- Cushions a piston at the end of its return stroke, and catches it if the outer stop has been removed.
- Sits on the end cover's inner face (datum) in a 10 mm bore. The cover has a recess 5.6 mm across and 1.4 mm deep, with an undercut 6.4 mm across over its last 0.8 mm.
- With the outer stop fully in, the piston's flat rear face rests 1.7 mm from the datum. It has a central opening 4.8 mm across.
- A 1.5 mm air hole opens in the bore's wall, centred 1.5 mm from the datum, and must stay free.
- Return thrust: 50 N at 1 MPa.
- Greased, -20 to 70 °C.
- Two per cylinder, 40,000 a year.

The pad has to give under the piston and hold itself in the cover, so one TPU moulding does both.

It is 1.5 mm thick, which leaves 0.2 mm to the resting piston: the outer stop lands first, and the pad helps as that stop gives. At 7.5 mm across it leaves a 1.25 mm ring for air from the side hole. Its flat face, 6.9 mm across inside the rounded edge, bears on the piston outside the 4.8 mm opening. The pressure is 50 / 19.3 = 2.6 MPa.

The stem fills the recess. A bead of 6.2 x 0.7 mm snaps into the undercut, and the 3 mm hole through the middle lets the stem squeeze inward as the bead passes the 5.6 mm mouth. The same softness lets the bead be stripped from the mould.

CAD program (CadQuery, mm):

```python
"""Rear bumper. The pad stands on z = 0; below it a stem with a bead snaps into the back cover."""

import cadquery as cq

LEAD = 0.3
RECESS_D = 5.6
RECESS_DEEP = 1.4
BEAD_D, BEAD_W = 6.2, 0.7
REAR_BUMPER_D, REAR_BUMPER_HOLE, REAR_BUMPER_T = 7.5, 3, 1.5  # 0.2 behind the retracted piston: it shares the blow as the stop tip gives


bumper = (
    cq.Workplane("XY", origin=(0, 0, -RECESS_DEEP))
    # bead
    .circle(BEAD_D / 2).extrude(BEAD_W)
    .faces("<Z").edges().chamfer(LEAD)
    # stem
    .faces(">Z").workplane()
    .circle(RECESS_D / 2).extrude(RECESS_DEEP - BEAD_W)
    # pad
    .faces(">Z").workplane()
    .circle(REAR_BUMPER_D / 2).extrude(REAR_BUMPER_T)
    .faces(">Z").edges().fillet(LEAD)
    .faces(">Z").workplane()
    .hole(REAR_BUMPER_HOLE)
)

result = bumper
```
